Half of a toy robot's closed gearbox, from the joint at x = 0 out to the right wheel, which starts at x 10.5. In mm; y rearward, z from the floor.

- Left half: screws arrive at y -9.7, z 11.6 and y -2.8, z 5.7.
- Motor: 6 across, upright at y -2.4, z 14.9 to 26.9, half in each side; worm below it to z 8.9.
- Gear: 9 across at y 3.6, z 11.07, its face at x 0.9; its 1.2 pin reaches x 4.4.
- Wheel sleeve: 4.6 across, turning at y 8, z 6.7, out through the side; its ratchet is 8.4 across.
- Pawl: 2.3 square hole at y -2.0, z 10.4, sides at 40° to the floor, 1.7 deep, pushes with 25 N.
- Floor roller: 6 across, 2.2 wide, on a pin 1 × 6 at y -9.8, z 3.
- Battery door's nut: M2, pressed into the torso from inside at x 0, z 18.2, its front face at y 11.9; the box keeps it from being pushed out.

The torso grips the box at z 8.5, at y -13 and 14.2. Keep lint off the gears. 200,000 a year.

Splitting the box across its shafts means that their bores lie along the mould's pull, and parts drop in from one side. ABS is stiff enough at these loads and moulds accurately.

The outer face at x 10.3 leaves 0.2 mm to the wheel. The sleeve runs in a 4.85 mm bore through a 1.2 mm wall. The gear's pin ends in a blind seat with a coned mouth, so it finds its way as the box closes, and the boss face at x 1.0 guides the gear.

The motor's bore is 5.92 mm, so the halves spring on the can and hold it without a screw. Two posts with 1.35 mm pilots take the screws, and a 1 mm dowel lines up the halves near the axle.

The pawl presses onto a 2.4 mm square post: 25 N / 5.8 mm² is 4 MPa in shear. The blade pushes 0.95 mm from the wall, so bending at the root governs: 25 N × 0.95 mm / 2.3 mm³ is 10 MPa, where ABS yields at about 40. An inner wall gives the roller its own chamber, so what it picks up stays out of the gears. Short tongues in front and behind fit the torso's grip.

CAD program (build123d, mm):

```python
"""Right gearbox half. The brief counts x outward from the joint; the finished part lies on the negative side, out to x = -10.3."""

import math
from build123d import *

WALL = 1.2
RIB = 1
PLAY = 0.1
ON_STEEL, ON_PLASTIC = 0.1, 0.25  # running clearance of a moulded bore
GATE_STUB = 0.5  # the most that a gate leaves standing
TIGHT, CRUSH = 0.04, 0.08  # interference on a knurl, and where ribs or a split sleeve give way
LEAD_IN = 0.3
DRAFT = 1  # degrees
LEAN = math.tan(math.radians(DRAFT))
UP = (Align.CENTER, Align.CENTER, Align.MIN)
DOWN = (Align.CENTER, Align.CENTER, Align.MAX)
SCREW_D = 1.7
PILOT_D, PILOT_DEPTH, POST_D = 1.35, 7, 3.6
WELL_D, WELL_BORE, WELL_SOCKET, WELL_SEAT = 6, 4.1, 0.8, 1.8
CLAW_X = 4
DOOR_Y = 16.1
DOOR_SCREW_Z = 18.2
DOOR_SCREW_D = 2
NUT_AF = 4
NUT_T = 1.6
NUT_DEPTH = 2.6
WORM_MODULE = 0.3
MODULE = 0.4
WORM_WHEEL_TEETH = 28
PINION_TEETH = 9
AXLE_GEAR_TEETH = 22
WORM_WHEEL_W, WORM_WHEEL_D = 1.8, WORM_MODULE * WORM_WHEEL_TEETH
WORM_D = 3.6
MOTOR_Y = -2.4
MOTOR_Z = 14.9
MOTOR_D = 6
MOTOR_L = 12
AXLE_Y, AXLE_Z = 8, 6.7  # well behind the centre of mass
CENTRES = MODULE * (PINION_TEETH + AXLE_GEAR_TEETH) / 2  # the teeth keep a contact ratio over 1 until their shafts part by 0.18
IDLER_Y = MOTOR_Y + (WORM_WHEEL_D + WORM_D) / 2
IDLER_Z = AXLE_Z + math.sqrt(CENTRES**2 - (AXLE_Y - IDLER_Y) ** 2)
GEAR_PIN_D, GEAR_PIN_L, GEAR_PIN_END, GEAR_PIN_GRIP, PIN_BOSS_D = 1.2, 14, 9.6, 0.03, 3.2  # ISO 2338, shut in between two blind seats
PIN_NOSE_D, PIN_NOSE_L = 2.4, 0.8  # the left boss ends in a cone, clear of the axle gear's teeth as the axle floats
ROLLER_PIN_D, ROLLER_PIN_L = 1, 6  # ISO 2338
AXLE_D = 2
SEAT_X = (-1.3, 7.2)
RATCHET_ROOT_D = 7.2
PAWL_AT = 215
PAWL_LEAN = 15
PAWL_L = 7
PAWL_W = 1.5
PAWL_FOOT = 4.2
PAWL_POST = 2.4
SLEEVE_D = 4.6
BOX_X, BOX_FRONT, BOX_BACK, BOX_TOP, BOX_WALL = 10.3, 13, 14.2, 14.9, 1.1
BOX = [(-BOX_FRONT, 2.7), (-4, 2.7), (0, 0.5), (BOX_BACK - 1, 0.5), (BOX_BACK, 2), (BOX_BACK, BOX_TOP), (-BOX_FRONT, BOX_TOP)]
BOX_CORNERS = (3.3, 5)  # in front and behind
BOX_SCREWS = [(-9.7, 11.6, 135, 2.7), (-2.8, 5.7, 218, 3.4)]  # y, z, and the way and length of its web
DOWEL, DOWEL_D, DOWEL_L = (9.7, 13), 1, 1.2  # lines up the halves at the axle
SKID_Y, SKID_Z, SKID_T = (12.5, 17), 0.4, 1.5  # a rounded runner behind the wheels
TONGUE_Z, TONGUE_L = 8.5, 0.9
TAB_X, TAB_Z, TAB_T = 2.9, 0.6, 2
ROLLER_Y, ROLLER_D, ROLLER_W = -9.8, 6, 2.2
ROLLER_SLOT = ROLLER_W + 2 * GATE_STUB  # behind the belly; the roller goes in either way round


def across(x):
    """A plane square to X; sketches on it are drawn in y and z."""
    return Plane.YZ.offset(x)


def along_x(x, y, z, way=1, turn=0):
    """The place of a round piece whose axis runs across the robot."""
    return Plane((x, y, z), (0, 1, 0), (way, 0, 0)).location * Rot(0, 0, way * turn)


def polar(r, angle):
    return r * math.cos(math.radians(angle)), r * math.sin(math.radians(angle))


def taper(d, start, end):
    """A drafted round on Z: d across at start, wider toward end."""
    plane = Plane((0, 0, start), z_dir=(0, 0, end - start))
    return Solid.make_cone(d / 2, d / 2 + 0.6 * LEAN * abs(end - start), abs(end - start), plane)


def lead_in(d, z, way, size=LEAD_IN):
    """The chamfer at the mouth z of a bore on Z that runs on that way."""
    return Solid.make_cone(d / 2 + size, d / 2 - 0.05, size + 0.05, Plane((0, 0, z), z_dir=(0, 0, way)))


def crush_bore(d, crush=CRUSH):
    """A bore with three flats that crush on a shaft."""
    with BuildSketch() as bore:
        Circle((d + TIGHT) / 2)
        RegularPolygon((d - crush) / 2, 3, major_radius=False, mode=Mode.INTERSECT)
    return bore.sketch


BOX_JOINTS = [along_x(0, y, z) for y, z, *web in BOX_SCREWS]


def posts(joints, length):
    return [at * taper(POST_D, WELL_SOCKET, -length) for at in joints]


def pilots(joints, depth=PILOT_DEPTH):
    with BuildPart() as pilot:
        with Locations((0, 0, WELL_SOCKET)):
            Cone(PILOT_D / 2 - 0.6 * LEAN * depth, PILOT_D / 2, depth, align=DOWN)
            Cone(PILOT_D / 2, SCREW_D / 2, 0.3, align=DOWN)
    return [at * pilot.part for at in joints]


def wells(joints, length):
    return [at * taper(WELL_D, 0, length) for at in joints]


def counterbores(joints):
    return [at * taper(WELL_BORE, WELL_SEAT, 30) for at in joints]


def well_holes(joints):
    with BuildPart() as hole:
        Cone(POST_D / 2 + 2 * PLAY, POST_D / 2 + PLAY, WELL_SOCKET, align=UP)
        Cylinder(SCREW_D / 2 + PLAY, WELL_SEAT + 1, align=UP)
    return [at * hole.part for at in joints]


PAWL_TIP = Location((*polar(RATCHET_ROOT_D / 2 + PLAY, PAWL_AT), 0), PAWL_AT + 90 + PAWL_LEAN)
PAWL_SEAT = Pos(-PAWL_L - PAWL_FOOT / 2, 0, 0)  # its post, from its tip
PAWL = along_x(WALL - BOX_X, AXLE_Y, AXLE_Z) * PAWL_TIP * PAWL_SEAT
HOOD_R, HOOD_X = WORM_WHEEL_D / 2 + 2 * WORM_MODULE, WORM_WHEEL_W / 2 + 0.3  # room for the worm wheel


def box_outline():
    with BuildSketch() as outline:
        Polygon(*BOX, align=None)
        for corner, radius in zip((-BOX_FRONT, BOX_BACK), BOX_CORNERS):
            fillet(outline.vertices().sort_by_distance((corner, BOX_TOP, 0))[0], radius)
    return outline.sketch


def gearbox_half(side):
    """One half, drawn as the left. The left has the wells for the screws and grips the gear pin; the right has the posts."""
    inner, joints = BOX_X - WALL, BOX_JOINTS if side > 0 else [along_x(0, y, z, -1) for y, z, *web in BOX_SCREWS]
    well_back, well_top = ROLLER_Y + ROLLER_D / 2 + 0.4, ROLLER_D + 0.5
    boss = SEAT_X[1] if side > 0 else WORM_WHEEL_W / 2 + PLAY  # the faces that the compound gear runs between
    nose = PIN_NOSE_L if side > 0 else 0
    with BuildSketch(across(0)) as rooms:  # one for the gears, one for the roller
        add(box_outline())
        offset(amount=-BOX_WALL, kind=Kind.INTERSECTION)
        with Locations((well_back + BOX_WALL, well_top)):
            Rectangle(10, BOX_WALL, align=(Align.MAX, Align.MIN), mode=Mode.SUBTRACT)
            Rectangle(BOX_WALL, 10, align=Align.MAX, mode=Mode.SUBTRACT)
    with BuildPart() as inside:
        add(wells(joints, inner + 0.5) if side > 0 else posts(joints, inner + 0.5))  # the lower well is also the worm's thrust stop
        for y, z, web, length in BOX_SCREWS:  # webs that tie them into the corners
            with BuildSketch(across(0)):
                with Locations(Location((y, z), web)):
                    Rectangle(length, 1.2 if side < 0 else 2, align=(Align.MIN, Align.CENTER))
            extrude(amount=inner + 0.5, taper=-0.6 * DRAFT)
        add(along_x(0, ROLLER_Y, ROLLER_D / 2) * Rot(-DRAFT, 0, 0) * Solid.make_cylinder(ROLLER_PIN_D / 2 + BOX_WALL, inner + 0.6))
        add(along_x(0, *DOWEL) * taper(DOWEL_D + 2 * RIB, 0, inner + 0.5))
        add(along_x(0, IDLER_Y, IDLER_Z) * taper(PIN_BOSS_D, boss + nose, inner + 0.5))  # boss of the gear pin, and its web
        if nose:
            with Locations(along_x(boss, IDLER_Y, IDLER_Z)):
                Cone(PIN_NOSE_D / 2, PIN_BOSS_D / 2, nose, align=UP)
        with BuildSketch(across(boss + 0.5)):
            with Locations((IDLER_Y, IDLER_Z)):
                Rectangle(WALL, BOX_TOP - BOX_WALL / 2 - IDLER_Z, align=(Align.CENTER, Align.MIN))
        extrude(amount=inner - boss, taper=-0.6 * DRAFT)
    with BuildPart() as half:
        extrude(across(0) * box_outline(), amount=BOX_X, dir=(1, 0, 0), taper=DRAFT)
        with BuildSketch(across(0)):  # the tongues that the torso holds
            with Locations(((BOX_BACK - BOX_FRONT) / 2, TONGUE_Z)):
                Rectangle(BOX_FRONT + BOX_BACK + 2 * TONGUE_L, WALL + 0.08)
        extrude(amount=CLAW_X + 1, taper=0.6 * DRAFT)
        with BuildSketch(across(0)):  # the skid
            with Locations((sum(SKID_Y) / 2, SKID_Z + SKID_T / 2)):
                SlotCenterToCenter(SKID_Y[1] - SKID_Y[0], SKID_T)
        extrude(amount=BOX_X, taper=0.6 * DRAFT)
        with BuildSketch(across(TAB_X)):
            with Locations((-BOX_FRONT + 0.1, TAB_Z)):
                RectangleRounded(TAB_T, BOX[0][1] + BOX_WALL - PLAY - TAB_Z, 0.5, align=Align.MIN)
        extrude(amount=BOX_X - TAB_X, taper=DRAFT)
        with Locations((0, DOOR_Y - NUT_DEPTH - NUT_T - 2 * PLAY, DOOR_SCREW_Z - DOOR_SCREW_D / 2 - 2 * PLAY)):  # backs the door's nut
            Box(NUT_AF, WALL, 3, align=(Align.CENTER, Align.MAX, Align.MAX))
        with Locations((0, MOTOR_Y, BOX_TOP - RIB / 2)):  # the motor's tower
            Cylinder(MOTOR_D / 2 + BOX_WALL, MOTOR_Z + MOTOR_L + WALL - BOX_TOP + RIB / 2, align=UP)
        with Locations(along_x(0, IDLER_Y, IDLER_Z)):  # hood of the worm wheel
            Cylinder(HOOD_R + BOX_WALL, HOOD_X + BOX_WALL, align=UP)
        split(bisect_by=Plane.YZ)
        extrude(rooms.sketch, amount=inner, taper=DRAFT, mode=Mode.SUBTRACT)
        with Locations(along_x(0, IDLER_Y, IDLER_Z)):
            Cylinder(HOOD_R, HOOD_X, align=UP, mode=Mode.SUBTRACT)
        with Locations((0, MOTOR_Y, MOTOR_Z)):
            Cylinder((MOTOR_D - CRUSH) / 2, MOTOR_L + 2 * PLAY, align=UP, mode=Mode.SUBTRACT)  # the halves spring on the can
            Cylinder(MOTOR_D / 2 - RIB, MOTOR_L + 2 * RIB, align=UP, mode=Mode.SUBTRACT)
            Cylinder(WORM_D / 2 + 2 * WORM_MODULE, 2, align=DOWN, mode=Mode.SUBTRACT)
            with Locations((0, MOTOR_D / 2 - 0.2, 0.8)):  # opens the tower to the hood
                Box(2 * HOOD_X, 2, 3, align=DOWN, mode=Mode.SUBTRACT)
        add(inside.part)
        bearing = AXLE_D + ON_STEEL if side > 0 else SLEEVE_D + ON_PLASTIC
        add([along_x(0, AXLE_Y, AXLE_Z) * cut for cut in (Solid.make_cylinder(bearing / 2, BOX_X), lead_in(bearing, inner, 1))], mode=Mode.SUBTRACT)
        with Locations((0, well_back, well_top)):  # the roller's slot
            Box(ROLLER_SLOT, 10, 10, align=(Align.CENTER, Align.MAX, Align.MAX), mode=Mode.SUBTRACT)
        with Locations(along_x(0, ROLLER_Y, ROLLER_D / 2)):  # its pin lies shut in between the halves
            Cylinder((ROLLER_PIN_D + PLAY) / 2, ROLLER_PIN_L / 2 + PLAY, align=UP, mode=Mode.SUBTRACT)
        add(along_x(0, ROLLER_Y, ROLLER_D / 2) * lead_in(ROLLER_PIN_D + PLAY, ROLLER_SLOT / 2, 1), mode=Mode.SUBTRACT)
        idler = along_x(boss, IDLER_Y, IDLER_Z)
        if side > 0:
            extrude(idler * crush_bore(GEAR_PIN_D, GEAR_PIN_GRIP), amount=GEAR_PIN_END - boss, dir=(1, 0, 0), mode=Mode.SUBTRACT)
            add(idler * lead_in(GEAR_PIN_D - GEAR_PIN_GRIP, 0, 1), mode=Mode.SUBTRACT)
            add(along_x(0, *DOWEL) * Solid.make_cylinder((DOWEL_D + PLAY) / 2, DOWEL_L + 2 * PLAY), mode=Mode.SUBTRACT)
            add(counterbores(joints), mode=Mode.SUBTRACT)
            add(well_holes(joints), mode=Mode.SUBTRACT)
        else:
            add([idler * Solid.make_cylinder((GEAR_PIN_D + PLAY / 2) / 2, GEAR_PIN_L - GEAR_PIN_END - boss + 2 * PLAY), idler * lead_in(GEAR_PIN_D, 0, 1, 0.4)], mode=Mode.SUBTRACT)
            add(pilots(joints), mode=Mode.SUBTRACT)
    return half.part


with BuildPart() as dowel:
    Cylinder(DOWEL_D / 2, DOWEL_L, align=UP)
    chamfer(dowel.edges().group_by(Axis.Z)[-1], LEAD_IN)
with BuildPart() as post:  # of the pawl
    Box(PAWL_POST, PAWL_POST, PAWL_W + 2 * PLAY + LEAD_IN, align=UP)
    chamfer(post.edges().group_by(Axis.Z)[-1], LEAD_IN)
with BuildPart() as half:
    add(gearbox_half(-1))
    mirror(about=Plane.YZ, mode=Mode.REPLACE)
    add([along_x(0, *DOWEL) * dowel.part, PAWL * post.part])

result = half.part
```
